This is a free-running wheel for a pool-floor robot that is pushed along by water. Datum: the axle's centre, midway between the fork's cheeks.

- Turns on a fixed stainless sleeve, 6 mm in diameter.
- The fork's cheeks are 24 mm apart at the axle; its crown is 29.5 mm above.
- The axle must ride 27.5 mm above the floor.
- Up to 120 rpm under water, wetted only by the pool, with some sand.
- Worst load: 70 N, when the robot is set down on the pool's edge full of water and rocks on two wheels.
- It must not mark tiles or liner with sharp edges.
- 120,000 a year.

Axle height fixes the diameter at 55 mm, which leaves 2 mm under the crown. Acetal runs on wet stainless steel without grease, so the wheel needs no bushing and the whole of it is one moulding.

The hub is 23.4 mm long between cheeks 24 mm apart, which keeps the wheel upright with 0.6 mm of end play. The bore is 6.24 mm wide in the middle, where the two core pins meet, and opens slightly toward both ends for draft. A new wheel therefore bears on the sleeve only near the middle: if 3 mm of the length touches, 70 N presses with 70 / (6 × 3) = 3.9 MPa, far below the 60 MPa or so at which acetal yields.

The tread is 17 mm wide and its edges are rounded by 1.2 mm for the liner's sake. A solid wheel would sink and warp as it cools, so a 3 mm rim, a 2.8 mm web and six ribs on each side do the work. It is symmetrical and can be fitted either way round.

The part in FreeCAD (millimetres):

```python
"""Wheel, about the axle's centre. It lies flat: z runs along the axle."""

import math
import FreeCAD as App
import Part
from FreeCAD import Vector

WHEEL_D, WHEEL_W, HUB_D, HUB_W = 55, 17, 11.5, 23.4
AXLE_D = 6


def slope(degrees):
    return math.tan(math.radians(degrees))


def rib(a, b, z0, z1, t, draft=0.6):
    """A straight rib along x from a to b that is t thick at z0 and thickens toward z1."""
    grow = abs(z1 - z0) * slope(draft)
    points = [Vector(a, -t / 2, z0), Vector(a, t / 2, z0), Vector(a, t / 2 + grow, z1), Vector(a, -t / 2 - grow, z1)]
    return Part.Face(Part.makePolygon(points + points[:1])).extrude(Vector(b - a, 0, 0))


def turned(shape, heading):
    return shape.rotated(Vector(0, 0, 0), Vector(0, 0, 1), heading)


r, half, bore, rim = WHEEL_D / 2, WHEEL_W / 2, AXLE_D / 2 + 0.12, 3
section = [Vector(x, 0, z) for x, z in (
    (bore, 0), (r, 0), (r - 0.2, half), (r - rim, half), (r - rim - 0.2, 1.4), (HUB_D / 2 + 0.2, 1.4), (HUB_D / 2, HUB_W / 2),
    (bore + 0.5, HUB_W / 2), (bore + 0.11, HUB_W / 2 - 0.4))]
wheel = Part.Face(Part.makePolygon(section + section[:1])).revolve(Vector(0, 0, 0), Vector(0, 0, 1), 360)
circles = [e for e in wheel.Edges if isinstance(e.Curve, Part.Circle)]
wheel = wheel.makeFillet(1.2, [e for e in circles if e.Curve.Radius > r - 1 and e.Curve.Center.z > 1 or abs(e.Curve.Center.z - 1.4) < 0.01])
wheel = wheel.multiFuse([turned(rib(HUB_D / 2 - 1, r - rim + 1, half - 1.5, 1, 1.7), 60 * k) for k in range(6)]).removeSplitter()
wheel = wheel.fuse(wheel.mirror(Vector(0, 0, 0), Vector(0, 0, 1))).removeSplitter()

result = wheel
Part.show(result)
```
